Design the outer shell of a 25 mm mixer cartridge. It holds the stack together before fitting, takes the clamping nut, and limits the lever's swing to 100°.

Mating parts, Z from the tap's seat, angles from the shell's +X with the lever at mid-swing, anticlockwise (toward hot) as seen from the lever:
- Tap bore 25.2 mm; the nut presses down at Z 22, outside a 20.4 mm hole.
- Base: flange top at Z 1.5, 21.8 mm spigot to Z 5.4. At ±90° it has 3 mm wide barbs, their faces flat and 11.4 mm from the axis, undersides at Z 3.4, each between two ribs, 1.8 mm wide and 8.2 apart.
- Rotor: 15 mm journal, and a flange with two opposite 60° ears of radius 10.6 at ±90°, Z 17 to 19.5. It thrusts upward at Z 19.5 with 150 N.
- Limit ring, resting at Z 27.5: two opposite 30° lugs, radius 7.7 to 9.75, at 0° and 180° when set for the full swing, reach down to Z 25.7. They must be stopped at the hot end.

Either stop sees 3 N·m. The inside is greased and may reach 70 °C. Yearly need: 40,000.

Clamped for years in hot surroundings, the shell must not creep or swell: PPS-GF40, injection moulded.

It is a 25 mm tube with a 22 mm bore, closing to a 20 mm neck. The step at Z 22 takes the nut, and the face inside at Z 19.5 takes the rotor's thrust. The neck's 15.3 mm bore gives the journal 0.15 mm all round.

Two lugs, 20° wide, stand between the rotor's ears: 180 - 60 - 20 = 100°. In the neck's rim, two tracks 135° long and 2 mm deep let the ring's lugs swing 100° with 5° over at the cold end.

PPS is brittle, so the snaps need length. Slits 2 mm wide run up to Z 15.5 and free two tabs, 14 mm long and 1.5 mm thick. The barbs' flat faces meet the round bore at their corners and bend the tabs by 11.4 - √(11² - 1.5²) = 0.5 mm. The tabs are curved across, which puts their inner edges 1.06 mm from the neutral axis, so the strain is about 3 × 1.06 × 0.5 / 11.7² = 1.2%. That is too much for PPS-GF40, which breaks at some 1.8% and should see about half of that in a snap. Before the base is moulded, its barbs' faces must be rounded to a radius of 11.4 mm about the axis: the tabs then bend by 0.4 mm, at 0.9%. The base's ribs sit in the same slits and carry the torque.

CAD program (CadQuery, mm):

```python
"""Cartridge shell."""

import math

import cadquery as cq

PLAY, DRAFT = 0.2, 0.6  # of moulded pieces
SWING = 100
FLANGE = 1.5
ROTOR_UNDER = 17
THRUST = 19.5
SHOULDER = 22
NECK_TOP = 27.5
SHELL_D, SHELL_BORE, NECK_D, JOURNAL_D, ROTOR_D = 25, 22, 20, 15, 17.6
BARB_W = 3
WINDOW_Z = 3.1
WINDOW_H = 2.6
SLITS, SLIT_W, TAB_TOP = [(-4.1, 0), (4.1, 0)], 2, 15.5  # beside the shell's snap tabs
EAR = 60
LIMIT_LUG = 30
TRACK_H = 2


def drafted(d, z0, z1):
    """A round piece from z0 to z1, narrowing upwards."""
    return cq.Workplane("XY", origin=(0, 0, z0)).circle(d / 2).extrude(z1 - z0, taper=DRAFT)


def sector(r0, r1, start, size, z, height):
    """A piece of a ring, extruded from z."""

    def at(r, angle):
        return r * math.cos(math.radians(angle)), r * math.sin(math.radians(angle))

    middle, end = start + size / 2, start + size
    return (
        cq.Workplane("XY", origin=(0, 0, z))
        .moveTo(*at(r0, start))
        .lineTo(*at(r1, start))
        .threePointArc(at(r1, middle), at(r1, end))
        .lineTo(*at(r0, end))
        .threePointArc(at(r0, middle), at(r0, start))
        .close()
        .extrude(height)
    )


# Holds the stack together under the nut and stops the swing at both ends
lug = 180 - SWING - EAR
shell = (
    drafted(SHELL_D, FLANGE, SHOULDER)
    .union(drafted(NECK_D, SHOULDER, NECK_TOP))
    .cut(drafted(SHELL_BORE, FLANGE, THRUST))
    .cut(drafted(JOURNAL_D + 0.3, THRUST, NECK_TOP))
)

for side in (0, 180):
    # stops for the rotor's ears
    shell = shell.union(
        sector(ROTOR_D / 2 + PLAY, SHELL_BORE / 2 + 0.5, side - lug / 2, lug, ROTOR_UNDER, THRUST - ROTOR_UNDER)
    )
    # tracks for the limit ring's lugs
    shell = shell.cut(
        sector(JOURNAL_D / 2 - 1, NECK_D / 2 + 1, side + (SWING + LIMIT_LUG) / 2, -SWING - LIMIT_LUG - 5,
               NECK_TOP - TRACK_H, TRACK_H)
    )

# two springy tabs, with windows for the base's barbs
slits = cq.Workplane("XZ").pushPoints(SLITS).slot2D(2 * TAB_TOP, SLIT_W, 90).extrude(SHELL_D, both=True)
windows = (
    cq.Workplane("XZ")
    .center(0, WINDOW_Z + WINDOW_H / 2)
    .rect(BARB_W + PLAY, WINDOW_H)
    .extrude(SHELL_D, both=True)
)
shell = shell.cut(slits).cut(windows)

result = shell
```
